- Visible front of a wall charger beside front doors: no screws in view, survives 20 J blows (IK10) at −30 °C, lets radio and card signals through. 100,000 a year.
- Datum (x, y, z), mm: centre line, charger's foot, wall.
- Wall plate: edges x ±93, y 253; top teeth x ±28–42, to y 255.2, z 100–103; barbs x ±28.5, tips z 10.7–12; M3 insert facing down, x 0, z 40.5.
- Module: front z 102.5.
- Socket: rim centre (0, 27, 88), 45° down, R28.3, flat 21.3 above axis. The cover swings down over it.
- Light guide: 59 × 2.1, y 155.5, to z 105.9. Touch button: y 194.
- Rubber cap: 4 mm studs at x ±12, z 53; its tail hides the screw.
- Glossy side panels: 1.3 thick at the rim, corners near (±23.5, 45), (±89, 76.5), (±89, 240), (±67, 247); behind each outer rim, at y 183, a moulding-gate tab 9 wide stands 3.6 toward the wall.
- Lower cable: 22, z 19.5.
- Room: 300 × 220 × 120.

To keep its fixings out of sight, the cover hangs at the top and locks from below. A lip with two 15 mm slots drops over the plate's teeth. The skirt then snaps over the barbs through 7 × 5 mm windows, and one M3 screw enters from underneath, behind the cap's tail.

PC stays tough at −30 °C and lets radio through. It is injection moulded with an even 2.5 mm wall, except at the panels' ledges, which are 1.1 mm thick. The face stands at z 106, so a blow closes a 1 mm gap and the module then helps to carry it.

- **Shape:** a middle facet narrows from 125 to 35 mm; the sides slope back at 35°.
- **Panels:** each lies in a recess 1.4 mm deep, on a 2 mm ledge, so that it ends 0.1 mm below the face.
- **Socket opening:** 0.6 mm larger than the barrel all round and relieved toward the wall, as the cover swings on.
- **Light slot:** 2.4 mm wide at the face and wider inside, to lead the guide in.
- **Touch button:** marked by a small dimple.
- **Skirt:** a notch passes the lower cable.

CAD program (CadQuery, mm):

```python
"""Cover."""

import math
import cadquery as cq

HEIGHT, WIDTH, DEPTH = 256, 193, 106
WALL = 2.5
GAP = 0.3
DRAFT = 1
DEEP_DRAFT = 1.5
CREASE_TOP, CREASE_FOOT = cq.Vector(62.5, HEIGHT, DEPTH), cq.Vector(17.5, 49, DEPTH)
FACET_SLOPE = 35
CREASE = CREASE_TOP - CREASE_FOOT
FACET = cq.Plane(CREASE_TOP, CREASE, cq.Vector(1, 0, -math.tan(math.radians(FACET_SLOPE))).cross(CREASE))
OUTLINE = [(64, -15, 0), (WIDTH / 2, 65, 55), (WIDTH / 2, 246.5, 19), (CREASE_TOP.x, HEIGHT, 0)]
VEE_APEX, VEE_ANGLE, KEEL_R, CHEEK_R, BROW_R, SKIRT_Z = -6, 32.5, 46, 39, 11, 6
SKIRT_END = [(48, SKIRT_Z, 0), (76, SKIRT_Z, 0), (76, 51, 0), (60, 45, 25)]  # in (y, z)
PANEL = [(23.5, 45, 7), (89, 76.5, 9), (89, 240, 8), (67, 247, 4)]
RECESS = 1.4
LEDGE = 2
GATE_X, GATE_Y, GATE_W, GATE_DROP = PANEL[1][0] - GAP, 183, 9, 3.6
GATE_Z = (FACET.toWorldCoords((0, 0, -RECESS)) - cq.Vector(GATE_X, GATE_Y, 0)).dot(FACET.zDir) / FACET.zDir.z
GATE_AT = cq.Vector(GATE_X, GATE_Y, GATE_Z)
DOWN_FACET = cq.Vector(math.cos(math.radians(FACET_SLOPE)), 0, -math.sin(math.radians(FACET_SLOPE)))
LIGHT_Y, LIGHT_L, LIGHT_W, TOUCH_Y, DIMPLE_D = 155.5, 59, 2, 194, 2.6
LIP_W, LIP_Z, TOOTH_X, TOOTH_W, TOOTH_Z = 110, 95, 35, 14, 100
LOCK_SCREW_Y, LOCK_SCREW_Z, STUD_X, STUD_Z, STUD_D = 3.9, 40.5, 12, 53, 4
SNAP_X, SNAP_W, SNAP_Z, SNAP_H = 28.5, 5, 10, 5
DECK = 27
FLARE = 8
ENTRY_Z = 19.5
CABLE_NOTCH = [(16, 0, 0), (15, ENTRY_Z + 14, 12)]  # in the cover's keel
SOCKET = cq.Plane((0, 27, 88), (1, 0, 0), (0, -1, 1))
WELL_R = 25.9
WELL_FLAT = 18.9
BARREL = 2.4


def both(half):
    return half + [(-x, y, r) for x, y, r in reversed(half) if x]


def rounded(corners, inset=0):
    wire = cq.Wire.makePolygon([cq.Vector(x, y, 0) for x, y, _ in corners], close=True)
    for x, y, r in corners:
        if r:
            corner = min(wire.Vertices(), key=lambda v: (v.Center() - cq.Vector(x, y, 0)).Length)
            wire = wire.fillet2D(r, [corner])
    if inset:
        wire = wire.offset2D(-inset, "intersection")[0]
    return cq.Sketch().face(wire)


def vee(x):
    return VEE_APEX + abs(x) * math.tan(math.radians(VEE_ANGLE))


def dee(more, lift=0):
    """The outline of the Type 2 well, larger all round by so much."""
    r, flat = WELL_R + more, WELL_FLAT + more
    half = math.sqrt(r**2 - flat**2)
    return (
        cq.Workplane(SOCKET)
        .workplane(offset=lift)
        .moveTo(-half, flat)
        .threePointArc((0, -r), (half, flat))
        .close()
    )


def shield(inset):
    """All that lies so far under the cover's face: front, facets, cheeks, keel and nose."""
    nose = SOCKET.toWorldCoords((0, 0, -inset))
    rise = nose.z - nose.y
    plan = [(0, VEE_APEX, KEEL_R), (120, vee(120), 0), (120, 285, 0), (-40, 285, 0), (-40, vee(40), 0)]
    profile = [
        (-rise, 0, 0),
        (290, 0, 0),
        (290, DEPTH - inset, 0),
        (DEPTH - inset - rise, DEPTH - inset, BROW_R - inset),
    ]
    above = cq.Workplane(FACET).workplane(offset=-inset).rect(1000, 1000).extrude(400)
    body = cq.Workplane("XY").placeSketch(rounded(plan, inset)).extrude(200, taper=DEEP_DRAFT).cut(above)
    return (
        body.faces(cq.selectors.ParallelDirSelector(FACET.zDir))
        .edges()
        .sort(lambda e: e.Center().y)[:3]
        .fillet(CHEEK_R - inset)
        .intersect(cq.Workplane("YZ").placeSketch(rounded(profile)).extrude(125))
        .mirror("YZ", union=True)
    )


def flared():
    """Top, shoulders and sides, which draw in toward the wall."""
    knee = (DEPTH - DECK - 1) * math.tan(math.radians(DRAFT))
    sections = [
        rounded(both(OUTLINE), more).moved(cq.Location((0, 0, z)))
        for z, more in ((0, knee + FLARE), (DECK + 1, knee), (DEPTH + 1, 0))
    ]
    return cq.Workplane("XY").placeSketch(*sections).loft(ruled=True)


def panel_layer(inset, top, bottom):
    """The right panel's outline between two depths under its facet."""
    slab = cq.Workplane(FACET).workplane(offset=-bottom).rect(1000, 1000).extrude(bottom - top)
    return cq.Workplane("XY").placeSketch(rounded(PANEL, inset)).extrude(DEPTH + 10).intersect(slab)


def gate_tab(more, reach):
    """A tab behind the right panel's rim, larger all round by so much, which takes the gate clear of the cover"""
    side = cq.Vector(0, FACET.zDir.z, -FACET.zDir.y).normalized()
    drop = cq.Vector(0, 0, -GATE_DROP - more)
    wide, narrow = side * (GATE_W / 2 + more), side * (GATE_W / 2 + more - 0.5)
    start = GATE_AT - DOWN_FACET * WALL
    corners = [start + corner for corner in (wide, wide * -1, drop - narrow, drop + narrow)]
    section = cq.Face.makeFromWires(cq.Wire.makePolygon(corners, close=True))
    return cq.Workplane(obj=cq.Solid.extrudeLinear(section, DOWN_FACET * (WALL + reach)))


# hanging lip
lip = (
    cq.Workplane(cq.Plane((0, HEIGHT + (1 - WALL - 0.1) / 2, DEPTH - 1), (1, 0, 0), (0, 0, -1)))
    .rect(LIP_W, WALL + 1.1)
    .extrude(DEPTH - 1 - LIP_Z, taper=DRAFT)
)
cover = (
    shield(0)
    .cut(shield(WALL))
    .union(lip)
    .intersect(flared())
    .cut(cq.Workplane("XY", origin=(0, 0, SKIRT_Z)).rect(1000, 1000).extrude(-20))
)

# the skirt's ends finish in a land
cover = cover.cut(cq.Workplane("YZ").placeSketch(rounded(SKIRT_END)).extrude(WIDTH / 2, both=True))

cover = cover.cut(
    cq.Workplane("XY", origin=(0, 0, TOOTH_Z - 0.2))
    .pushPoints([(-TOOTH_X, HEIGHT), (TOOTH_X, HEIGHT)])
    .box(TOOTH_W + 1, 8, DEPTH - WALL - TOOTH_Z + 0.2, centered=(True, True, False))
)

for seat in (panel_layer(0, -1, RECESS), panel_layer(LEDGE, -1, WALL + 1), gate_tab(GAP, GAP / DOWN_FACET.x)):
    cover = cover.cut(seat).cut(seat.mirror("YZ"))

# leads the light guide in
lead = 2 * WALL * math.tan(math.radians(15))
cover = cover.cut(
    cq.Workplane("XY", origin=(0, LIGHT_Y, DEPTH - WALL))
    .slot2D(LIGHT_L + 0.8 + lead, LIGHT_W + 0.4 + lead, 90)
    .extrude(WALL, taper=15)
)
cover = cover.cut(cq.Workplane("XY", origin=(0, TOUCH_Y, DEPTH + 0.5)).sphere(DIMPLE_D / 2))

# the opening clears the socket as the cover swings on
cover = cover.cut(dee(BARREL + 0.6, 2).extrude(-10))
opening = cq.Face.makeFromWires(dee(BARREL + 0.7).val())
cover = cover.cut(cq.Workplane(obj=cq.Solid.extrudeLinear(opening, cq.Vector(0, 0, -8))))

# cable notch, holes for the cap's studs and windows for the barbs
cover = (
    cover.cut(cq.Workplane("XZ").placeSketch(rounded(both(CABLE_NOTCH))).extrude(-20))
    .cut(cq.Workplane("XZ").pushPoints([(-STUD_X, STUD_Z), (STUD_X, STUD_Z)]).circle(STUD_D / 2).extrude(-20))
    .cut(
        cq.Workplane("XZ")
        .pushPoints([(-SNAP_X, SNAP_Z + SNAP_H / 2), (SNAP_X, SNAP_Z + SNAP_H / 2)])
        .rect(SNAP_W + 2, SNAP_H)
        .extrude(-20)
    )
)

result = cover.copyWorkplane(cq.Workplane("XZ", origin=(0, LOCK_SCREW_Y - 1, LOCK_SCREW_Z))).cboreHole(3.4, 6.4, 1, 5)
```
